If a robot's waist runs away, a steel dog under the turning column must hit something that takes up 2.9 kJ once, passes no more than 90 kN into the base, and is then replaced by hand. That something stands in a steel bush of 30 mm bore, 56 mm deep, where a set screw 33 mm below the mouth grips it. Measured up from the mouth, the dog's lower edge passes at 42 mm and the column's underside at 64, save where a flat on the column's rim can be turned over the bush to leave the way up free, and a polyurethane sleeve of 29 mm bore and 56 mm length slips over the standing part to soften light contacts; fit 300 robots a year, plus spares.

The part has to be strong enough to stop the arm and soft enough to spare the casting, so it is a plain round pin that bends.

In tempered 42CrMo4, yielding near 760 MPa, a 30 mm pin bends at 760 x 30³ / 6 = 3400 N m. The dog pushes 42 mm up, so the base sees 3400 / 0.042 = 81 kN when the bend begins. But the steel hardens as it bends. At this temper it reaches 1000 MPa or more, and then the pin takes 4500 N m and the base 107 kN, 17 too many. Before it is made, the pin must be given a softer temper, with a tensile strength of about 800 MPa: 800 x 30³ / 6 = 3600 N m, and 86 kN. Most of the bend happens near that moment, so the energy is spent after about 2900 / 3600 = 0.81 rad, or 46°. A 25 mm pin would have to bend 80° and would lie almost flat. The real bend is to be tested on a first pin.

It is 114 mm long: 56 in the bush and 58 standing, 6 mm short of the column. Turned and ground to 0.02 mm under the bore, it slides in and out by hand while the column's flat stands over it. Both ends have a 1 mm chamfer, and there is no notch where a crack could start.

The model, in build123d:

```python
"""Stop pin."""

import math
from typing import NamedTuple
from build123d import *

DRILL_POINT = 140


class Holes(NamedTuple):
    """Like holes; each place lies at a mouth and looks out of it."""
    places: list
    d: float
    depth: float
    kind: str = "drill"  # drill, tap, ream, or spot for a flat bottom
    point: float = DRILL_POINT


class Seat(NamedTuple):
    """A machined bore with a flat floor; cored is the hole that is there before."""
    place: Location
    d: float
    depth: float
    cored: float = 0
    fit: bool = True  # H7
    lead: bool = True  # a fit's mouth is chamfered


class Spigot(NamedTuple):
    """A machined pilot that stands on a shoulder."""
    place: Location
    d: float
    high: float
    shoulder: float


class Undercut(NamedTuple):
    """The back of a flange or floor, faced from its edge to the diameter d."""
    place: Location
    d: float
    edge: float
    wide: float


class RingGroove(NamedTuple):
    """A groove in a flange face for an O-ring."""
    place: Location
    d: float
    wide: float
    depth: float


class Pocket(NamedTuple):
    """A shallow seat that a face mill sinks into a plate."""
    place: Location
    length: float
    width: float
    corner: float
    depth: float


class Keyseat(NamedTuple):
    """A closed keyseat on the +x side of a shaft along z (DIN 6885)."""
    shaft: float
    z: float
    length: float


class Turned(NamedTuple):
    """A round piece along z: (diameter, length) steps of the outside and of the bore, from start upward."""
    outside: list
    inside: list = ()
    start: float = 0
    edge: float = 0.5


UP = Rot(0, 0, 0)
DOWN = Rot(180, 0, 0)
FRONT = Rot(0, 90, 0)


def at(x, y, z, looking=UP):
    return Pos(x, y, z) * looking


G18, G14 = 9.728, 13.157  # pipe threads G1/8 and G1/4, ISO 228
PITCH = {3: 0.5, 4: 0.7, 5: 0.8, 6: 1, 8: 1.25, 10: 1.5, 12: 1.75, 16: 2, 20: 2.5, G18: 0.907, G14: 1.337}
TAP_DRILL = {3: 2.5, 4: 3.3, 5: 4.2, 6: 5, 8: 6.8, 10: 8.5, 12: 10.2, 16: 14, 20: 17.5, G18: 8.8, G14: 11.8}
KEY = {10: (3, 1.8, 1.2), 14: (5, 3, 2), 19: (6, 3.5, 2.5), 24: (8, 4, 3), 35: (10, 5, 3)}  # DIN 6885: width, depth in the shaft, height over it
LEAD_IN = 0.6
SLIP = 0.02  # play of the pin in its bush
STOCK_MOST = 10
STOP_PIN_D = 30
STOP_SOCKET = 56
STOP_PIN_HIGH = 58
STOP_PIN = Turned([(STOP_PIN_D - SLIP, STOP_SOCKET + STOP_PIN_HIGH)], (), -STOP_SOCKET, 1)


def spun(points, place=UP, mode=Mode.ADD, smooth=()):
    """Revolves the outline (radius, height) about the z of place; smooth is a run of its points that one curve joins."""
    with BuildSketch(Plane(place * Plane.XZ.location)) as outline:
        with BuildLine():
            if smooth:
                Spline(*smooth)
                Polyline(*points[points.index(smooth[-1]):], *points[:points.index(smooth[0]) + 1])
            else:
                Polyline(*points, close=True)
        make_face()
    revolve(outline.sketch.faces(), Axis(place.position, place.z_axis.direction), mode=mode)


def closed(points):
    """An outline (radius, height) taken to the axis at both ends."""
    return [(0, points[0][1])] * bool(points[0][0]) + list(points) + [(0, points[-1][1])] * bool(points[-1][0])


def rod(d, z0, z1, place=UP, mode=Mode.ADD, draft=0):
    """A cylinder along the z of place; with draft it narrows from z0 to z1."""
    spun(closed([(d / 2, z0), (d / 2 - abs(z1 - z0) * math.tan(math.radians(draft)), z1)]), place, mode)


def block(x, y, z, place=UP, mode=Mode.ADD):
    """A box between three pairs of coordinates."""
    with Locations(place * Pos(sum(x) / 2, sum(y) / 2, sum(z) / 2)):
        Box(*(abs(b - a) for a, b in (x, y, z)), mode=mode)


def prism(outline, place, high, draft=0, mode=Mode.ADD):
    extrude((place * outline).faces(), high, dir=place.z_axis.direction, taper=draft, mode=mode)


def oblong(length, width, radius):
    with BuildSketch() as outline:
        RectangleRounded(length, width, radius) if 2 * radius < width else SlotOverall(length, width)
    return outline.sketch.face()


def contour(steps, start, edge, side):
    """(radius, height) along steps, with a chamfer on each outer corner; side is 1 for a shaft, -1 for a bore."""
    points, z = [], start
    for k, (d, length) in enumerate(steps):
        before = side * (d - steps[k - 1][0]) / 2 if k else math.inf
        after = side * (d - steps[k + 1][0]) / 2 if k + 1 < len(steps) else math.inf
        points += [(d / 2 - side * edge, z), (d / 2, z + edge)] if before > edge - 0.01 else [(d / 2, z)]
        z += length
        points += [(d / 2, z - edge), (d / 2 - side * edge, z)] if after > edge - 0.01 else [(d / 2, z)]
    return [p for k, p in enumerate(points) if not k or math.dist(p, points[k - 1]) > 0.01]


def turned(piece, place=UP):
    outside = contour(piece.outside, piece.start, piece.edge, 1)
    spun(outside + contour(piece.inside, piece.start, piece.edge, -1)[::-1] if piece.inside else closed(outside), place)


def point_of(d, angle=DRILL_POINT):
    return d / 2 / math.tan(math.radians(angle / 2))


def pilot_of(holes):
    """Diameter and full depth of the drill that makes or starts these holes."""
    if holes.kind == "tap":
        return TAP_DRILL[holes.d], holes.depth + 2 * PITCH[holes.d]
    return (holes.d - 0.2, holes.depth + 0.5) if holes.kind == "ream" else (holes.d, holes.depth)


def cutters(cut):
    """What a flat, seat, spigot, undercut, groove, pocket, keyseat or set of holes takes away."""
    with BuildPart() as cutter:
        if isinstance(cut, Holes):
            d, depth = pilot_of(cut)
            pilot = [(d / 2, -cut.depth), (d / 2, -depth)] * (d != cut.d)
            spun(closed([(cut.d / 2, 0.5), (cut.d / 2, -cut.depth)] + pilot + [(0, -depth - point_of(d, cut.point))] * (cut.kind != "spot")))
        elif isinstance(cut, Seat):
            r = cut.d / 2
            spun(closed([(r, -cut.depth)] + ([(r, -LEAD_IN), (r + LEAD_IN, 0)] if cut.fit and cut.lead else [(r, 0)])), cut.place)
        elif isinstance(cut, Spigot):
            r = cut.d / 2
            spun([(r, 0), (cut.shoulder / 2, 0), (cut.shoulder / 2, cut.high + 1), (r - LEAD_IN - 1, cut.high + 1), (r, cut.high - LEAD_IN)], cut.place)
        elif isinstance(cut, Undercut):
            spun([(cut.d / 2, 0), (cut.edge / 2, 0), (cut.edge / 2, -cut.wide), (cut.d / 2, -cut.wide)], cut.place)
        elif isinstance(cut, RingGroove):
            spun([(cut.d / 2, 0), (cut.d / 2 + cut.wide, 0), (cut.d / 2 + cut.wide, -cut.depth), (cut.d / 2, -cut.depth)], cut.place)
        elif isinstance(cut, Pocket):
            prism(oblong(cut.length, cut.width, cut.corner), cut.place * DOWN, cut.depth)
        elif isinstance(cut, Keyseat):
            width, depth, _ = KEY[cut.shaft]
            prism(oblong(cut.length, width, width), at(cut.shaft / 2 - depth, 0, cut.z, FRONT), depth + 1)
        elif cut.width:
            block((-cut.size / 2, cut.size / 2), (-cut.width / 2, cut.width / 2), (0, STOCK_MOST), cut.place)
        else:
            rod(cut.size, 0, STOCK_MOST, cut.place)
    return [place * cutter.part for place in cut.places] if isinstance(cut, Holes) else [cutter.part]


def machined(*features):
    for cut in sorted(features, key=lambda cut: isinstance(cut, Holes)):
        add(cutters(cut), mode=Mode.SUBTRACT, clean=False)


def plain(piece, *cuts):
    with BuildPart() as part:
        turned(piece)
        machined(*cuts)
    return part.part


result = plain(STOP_PIN)
```
